This is the fixed friction face of a spring-applied shaft brake.

- A friction disc presses on its rear face with 467 N, over a ring from 66 to 81 mm in diameter.
- The brake holds 12 N m in all; half of it passes into this piece.
- It rests on three spacers of 8 mm diameter, on a 90 mm circle at 0°, 120° and 240°, each with an M4 screw put in from the front.
- A toothed hub of 35 mm turns through its middle.
- It lies in a round room of 109 mm. A wall stands 8 mm ahead of the friction face, and the screw heads are 4 mm high.
- The face must be flat, since any bow adds to an air gap of 0.15 mm.
- Temperature 100 °C; 20,000 a year.

A flat ring is enough, so I blank it from 3 mm mild steel strip with its bore and holes in one stroke. Blanking leaves it slightly dished, so both faces are ground, down to 2.8 mm. Blackening protects it without building up on the friction face, but only while it is oiled. Oil would rob the brake of its grip, so the plate is washed free of oil just before assembly; from then on it relies on the sealed housing to keep it dry.

The outside is 104 mm: 3 mm beyond the spacers' seats and 2.5 mm clear of the room. The 44 mm bore clears the hub by 4.5 mm all round and stays well inside the friction ring. With the heads on top, the plate takes 6.8 of the 8 mm available.

Half the torque, 6 N m, puts 6,000 / 45 / 3 = 44 N across each screw, which clamping friction carries. The weak point is stiffness: the disc presses between three supports, so the bow under 467 N has to be measured.

The model, in FreeCAD:

```python
"""Brake plate."""

import math

import FreeCAD as App
import Part
from FreeCAD import Vector

clearance_of = {2.5: 2.9, 3: 3.4, 4: 4.5, 5: 5.5, 6: 6.6}
brake_pcd = 90
plate_t = 2.8
plate_d = 104
plate_bore = 44


def polar(r, angle):
    return r * math.cos(math.radians(angle)), r * math.sin(math.radians(angle))


def circle_spots(pcd, count, start=0):
    return [polar(pcd / 2, start + 360 * k / count) for k in range(count)]


spacer_spots = circle_spots(brake_pcd, 3)

plate = Part.makeCylinder(plate_d / 2, plate_t)
plate = plate.cut(Part.makeCylinder(plate_bore / 2, plate_t + 2, Vector(0, 0, -1)))
for x, y in spacer_spots:
    plate = plate.cut(Part.makeCylinder(clearance_of[4] / 2, plate_t + 2, Vector(x, y, -1)))

result = plate
Part.show(result)
```
